- Joins one hip of an unpowered load-carrying exoskeleton to the beam behind the wearer. One design serves both sides, turned over.
- Datum: the point on the hip's fore-aft hinge axis straight above its crosswise flexion axis, and the frame's middle plane. The hip sits 210, 230 or 250 mm from the middle, as set for the wearer.
- Beam: crosswise tube, axis 190 mm behind the datum and level with it; bore 34 mm, mouth 124 mm from the middle. Fore-aft holes for 8 mm fitted bolts lie 52, 72 and 112 mm from the middle; two are used at a time.
- Hip yoke: its 25.4 mm spigot enters the arm from 28 to 84 mm behind the datum and is bonded. Vertical M6 bolts cross it at 62 and 75 mm.
- Load: 981 N upward at the hip, with up to 245 N m of roll.
- Outdoor use; 40 a year.

The arm must turn a right angle between two fixed fits, so I bend it from one tube. 6061 is bent soft on a mandrel, then solution-treated, quenched and aged to T6. A weld at the corner would soften the metal where the moment is highest.

The tube is 33.7 × 4 mm: it slides into the 34 mm bore and takes the spigot with 0.3 mm for adhesive. The load mostly twists the bend, with about 277 N m halfway round. The shear is 277,000 / 4,973 = 56 MPa, against some 140 MPa at yield.

The bend radius is 70 mm. At the narrowest setting the bend then ends 140 mm from the middle, 16 mm clear of the beam's mouth.

Three reamed 8 mm holes at 20 mm pitch give the three widths. Every hole lies inside the beam or over the spigot, so the free length is unbroken.

CAD program (OpenSCAD, mm):

```openscad
// Pelvic arm.

$fn = 144;
eps = 0.01;

HIP_HALF = 230;
BEAM_X = 190;
ARM_D = 33.7;
ARM_WALL = 4;
ARM_BEND = 70;
ARM_FRONT = 28;
ARM_END = 42;
WIDTH_BOLTS = [52, 72];
WIDTH_PITCH = 20;
WIDTH_HOLE = 8;
YOKE_BOLTS = [62, 75];

// Hole along z, centred on the tube, with an optional lead-in at both ends
module cross_hole(d, width, lead = 0) {
    cylinder(d = d, h = width + 2 * eps, center = true);
    if (lead > 0)
        for (s = [0, 1])
            mirror([0, 0, s])
                translate([0, 0, -width / 2])
                    cylinder(r1 = d / 2 + lead, r2 = d / 2, h = lead);
}

module tube_section() {
    difference() {
        circle(d = ARM_D);
        circle(r = ARM_D / 2 - ARM_WALL);
    }
}

module arm_tube() {
    // front leg
    translate([ARM_FRONT, -HIP_HALF, 0])
        rotate([0, 90, 0])
            linear_extrude(height = BEAM_X - ARM_BEND - ARM_FRONT + eps)
                tube_section();

    // bend
    translate([BEAM_X - ARM_BEND, -HIP_HALF + ARM_BEND, 0])
        rotate([0, 0, -90])
            rotate_extrude(angle = 90)
                translate([ARM_BEND, 0])
                    tube_section();

    // beam leg
    translate([BEAM_X, -ARM_END, 0])
        rotate([90, 0, 0])
            linear_extrude(height = HIP_HALF - ARM_BEND - ARM_END + eps)
                tube_section();
}

module arm_holes() {
    for (x = YOKE_BOLTS)
        translate([x, -HIP_HALF, 0])
            cross_hole(6.4, ARM_D);

    for (k = [0 : 2])
        translate([BEAM_X, -WIDTH_BOLTS[0] - k * WIDTH_PITCH, 0])
            rotate([0, 90, 0])
                cross_hole(WIDTH_HOLE, ARM_D + 0.4, lead = 1);
}

difference() {
    arm_tube();
    arm_holes();
}
```
